One piece a year, for the waist of a walking robot: it holds the outer ring of the crossed roller bearing on which the trunk turns.

The datum is its top face, on the waist axis. A cover with a 66 mm flange is screwed on there by eight M3x12 on a 60.5 mm circle, tightened to 3.2 kN each, and its 55 mm plug reaches 15 mm down to press on the bearing. The outer ring is 55 mm in diameter and 10 mm high. The inner ring, up to 38 mm across, belongs to the pelvis, as does the neck inside it.

The pelvis's top face is 29.5 mm below the datum. On it, 64 mm to either side of the axis, stand the hips' bearing covers, 66 mm in diameter, up to 25.5 mm below the datum. Above them are gear units 60 mm in diameter, which rise past the datum. The trunk turns ±45° between all these. The waist drive peaks at 30 N m, and when the robot hangs from its shoulders about 28 kg of legs and pelvis pulls on the bearing. The bearing also bears up to 170 N m of tilt between trunk and pelvis, which this part has to take.

Everything here is round and concentric, so it is turned from 7075-T6, with the seat bored in one setting.

The 55 mm seat is 25 mm deep: 15 for the cover's plug and 10 for the bearing. Below it a 3 mm lip with a 49 mm opening carries the outer ring when the legs hang. Their 275 N is the least of its load. The cover's screws clamp the ring on it with 8 × 3.2 = 25.6 kN, and 170 N m of tilt loads its worst side like another 4 × 170 / 0.055 = 12,400 N. Together that is 38.3 kN on a shear area of π × 55 × 3 = 518 mm², or 74 N/mm². The ring bears some 1.5 mm out from the lip's root, which bends the lip with about 220 N/mm². 7075-T6 yields at about 500, so the lip holds. The part ends 28 mm down, 1.5 mm above the pelvis.

The outside follows the neighbours. At the top it is 66 mm, like the cover, which leaves room for eight M3 threads on a 60.5 mm circle and 1 mm of air to the hips' gear units. Lower down, the hips' covers come within 31 mm of the axis, so the part tapers to 60 mm and passes them by 1 mm. That leaves a 2.5 mm wall round the bearing.

The model, in CadQuery:

```python
"""Waist nose. Holds the waist's crossed roller bearing; it is slimmer where it passes the hips' covers. z = 0 is the face under its own."""

import cadquery as cq

PITCH = {3: 0.5}
LEAD = 0.5
G17_D = 60
ROLLER = {"D": 55, "b": 10, "lip": 49}  # sealed crossed roller bearing 30x55x10
ROLLER_LIP, ROLLER_SCREWS, ROLLER_SCREW = 3, 8, 12
COVER_D = 66
COVER_T = 4
COVER_DEPTH = 19
COVER_PCD = 60.5
ROLLER_SEAT = COVER_DEPTH - COVER_T + ROLLER["b"]

height = ROLLER_SEAT + ROLLER_LIP
thread = ROLLER_SCREW - COVER_T + 1.5

nose = (
    cq.Workplane("XZ")
    .polyline([(0, 0), (COVER_D / 2, 0), (COVER_D / 2, -14), (G17_D / 2, -17), (G17_D / 2, -height), (0, -height)])
    .close()
    .revolve(360, (0, 0), (0, 1))
)

# For a crossed roller bearing's outer ring
nose = (
    nose.faces(">Z")
    .workplane(origin=(0, 0, 0))
    .cboreHole(ROLLER["lip"], ROLLER["D"], ROLLER_SEAT)
    .faces(">Z")
    .edges(cq.selectors.RadiusNthSelector(0))
    .chamfer(LEAD)
)

# The cover's screws: thread, then the tapping drill below it
nose = (
    nose.faces(">Z")
    .workplane(origin=(0, 0, 0))
    .polarArray(COVER_PCD / 2, 180 / ROLLER_SCREWS, 360, ROLLER_SCREWS)
    .cboreHole(3 - PITCH[3], 3, thread, depth=thread + 2 * PITCH[3])
)

result = nose
```
